- Cover for a skate's battery and electronics box, opened by hand for service.
- Sizes: forward from the box's back face, up from the floor, x from the middle.
- Back wall: top at 126. Two hinges at x ±300, pin axis 2.5 behind the wall and 126.5 up; the lid's leaf of each takes two 3.2 mm rivets, 30 apart, 8.5 above the axis.
- End walls: outer faces at x ±333. Their tops are level at 140.5 as far as 229 forward, then fall at 41°. Rubber strips between them and the lid, 3 thick, are to be squeezed to 2.5.
- Front wall: face at 269.2, top at 104. Two latches at x ±232; their catches need two 3.2 mm rivets, 17 apart, at 91 up. Each pulls about 100 N. Behind each catch the wall is notched, 26 wide and down to 88, for the rivets' tails.
- A control panel with knobs is set back to 259 between x ±139, its top at 115. Its sides slant out to x ±150 at the front wall's face.
- A machine's base may hang over the box at 185 up.
- One a skate, 200 a year, in oily halls.

The end walls already close the sides, so the lid needs no side flanges. It can be one strip of 2 mm DC01, laser-cut and folded three times: a short back skirt, the top, a slope and a front skirt. These folds also stiffen it from end to end, but from hinges to latches they leave it only flat sheet. Strips squeezed to 2.5 push it up with about 470 N in all (2 x 100 N at 274 from the hinge axis, the strips' middle at 117) and would bow it by over 1 mm, so they would stay nearly 3 thick midway. A 15 x 5 flat bar is therefore welded on edge along each end of the top, from 30 to 225 forward; this holds the bow under 0.2 mm, so that the strips are at most 2.7 thick midway, and leaves 25 mm under an overhanging machine.

The top's outer face is at 145, which leaves 2.5 mm over the end walls for the squeezed rubber and 40 mm under an overhanging machine, or 25 mm over the two bars. The slope runs parallel to the end walls' upper edges. The lid is 670 long and so reaches 2 mm past each end wall.

Over the control panel the front skirt is cut away for 300 mm, and the slope is cut back to 1 mm in front of the panel. The knobs therefore stay in reach with the lid shut, and it lifts past them.

Eight 3.4 mm holes take the rivets of hinges and catches. They are cut in the flat blank, so no drilling follows the bending. The two bars are stitch-welded on after the folding, and the lid is then powder-coated.

The model, in build123d:

```python
"""Lid, drawn where it stands on the skate: forward is -y, the box's back face lies at y = -248, and z is up from the floor."""

import math
from build123d import *

SHEET = 2
BEND_R = 2
BOX_X, BOX_BACK, BOX_FRONT, BOX_TOP = 335, -248, -520, 145
CHAMFER_Y, CHAMFER_Z, SKIRT_Z, LIP_Z = -476, 107, 86, 128
RECESS_X = 150
PANEL_X = 139
PANEL_Y = -507
LATCH_X = 232
CATCH_RIVETS = ((-8.5, 91), (8.5, 91))
RIVET_HOLE = 3.4
HINGE_X = 300
HINGE_Z = 126.5
HINGE_RIVETS = (30, 8.5)
BAR_T, BAR_H, BAR_Y = 5, 15, (BOX_BACK - 225, BOX_BACK - 30)  # flat bars on edge; they start clear of the skate when the lid is open
BOTH = (1, -1)


def block(xs, ys, zs, mode=Mode.ADD):
    """A box between limits, in the part being built."""
    with Locations((min(xs), min(ys), min(zs))):
        Box(abs(xs[1] - xs[0]), abs(ys[1] - ys[0]), abs(zs[1] - zs[0]), align=Align.MIN, mode=mode)


def facing(point, way):
    """A place whose z points along way."""
    return Plane(origin=point, z_dir=way).location


def folded(line, plane, t=SHEET):
    """The section of a bent sheet whose middle follows line."""
    with BuildSketch(plane) as strip:
        with BuildLine():
            FilletPolyline(*line, radius=BEND_R + t / 2)
        trace(line_width=t)
    return strip.sketch


def inset(line, by):
    """A polyline moved to its left."""
    ways = [(Vector(b) - Vector(a)).normalized().rotate(Axis.Z, 90) for a, b in zip(line, line[1:])]
    moved = [Vector(p) + (a + b) * (by / (1 + a.dot(b))) for p, a, b in zip(line, ways[:1] + ways, ways + ways[-1:])]
    return [(p.X, p.Y) for p in moved]


LID_OUTSIDE = [(BOX_BACK, LIP_Z), (BOX_BACK, BOX_TOP), (CHAMFER_Y, BOX_TOP), (BOX_FRONT, CHAMFER_Z), (BOX_FRONT, SKIRT_Z)]
LID_LINE = inset(LID_OUTSIDE, SHEET / 2)
HINGE_RIVET_X = [side * HINGE_X + k * HINGE_RIVETS[0] / 2 for side in BOTH for k in BOTH]
LID_RIVETS = [(side * LATCH_X + dx, z) for side in BOTH for dx, z in CATCH_RIVETS]


def wall_holes(d, y, places):
    """Holes along y through the sheet that has a face at y."""
    with Locations(*[facing((x, y, z), (0, 1, 0)) for x, z in places]):
        Cylinder(d / 2, 2 * SHEET, mode=Mode.SUBTRACT)


slope = math.degrees(math.atan2(BOX_TOP - CHAMFER_Z, CHAMFER_Y - BOX_FRONT))
cut = (PANEL_Y - 1 - BOX_FRONT) / math.cos(math.radians(slope))
with BuildPart() as lid:
    extrude(folded(LID_LINE, Plane.YZ), BOX_X, both=True)
    block((-RECESS_X, RECESS_X), (BOX_FRONT, BOX_FRONT + 2 * SHEET), (SKIRT_Z, CHAMFER_Z), Mode.SUBTRACT)
    with BuildSketch(Plane((0, BOX_FRONT, CHAMFER_Z), (1, 0, 0), Vector(0, 0, 1).rotate(Axis.X, slope))):  # the notch over the control panel
        Polygon((-RECESS_X, -3), (RECESS_X, -3), (RECESS_X, 3), (PANEL_X, cut), (-PANEL_X, cut), (-RECESS_X, 3), align=None)
    extrude(amount=2 * SHEET, both=True, mode=Mode.SUBTRACT)
    wall_holes(RIVET_HOLE, BOX_FRONT, LID_RIVETS)
    wall_holes(RIVET_HOLE, BOX_BACK, [(x, HINGE_Z + HINGE_RIVETS[1]) for x in HINGE_RIVET_X])
    for side in BOTH:  # the bars keep the top from bowing over the rubber strips
        block((side * (BOX_X - BAR_T), side * BOX_X), BAR_Y, (BOX_TOP, BOX_TOP + BAR_H))

result = lid.part
```
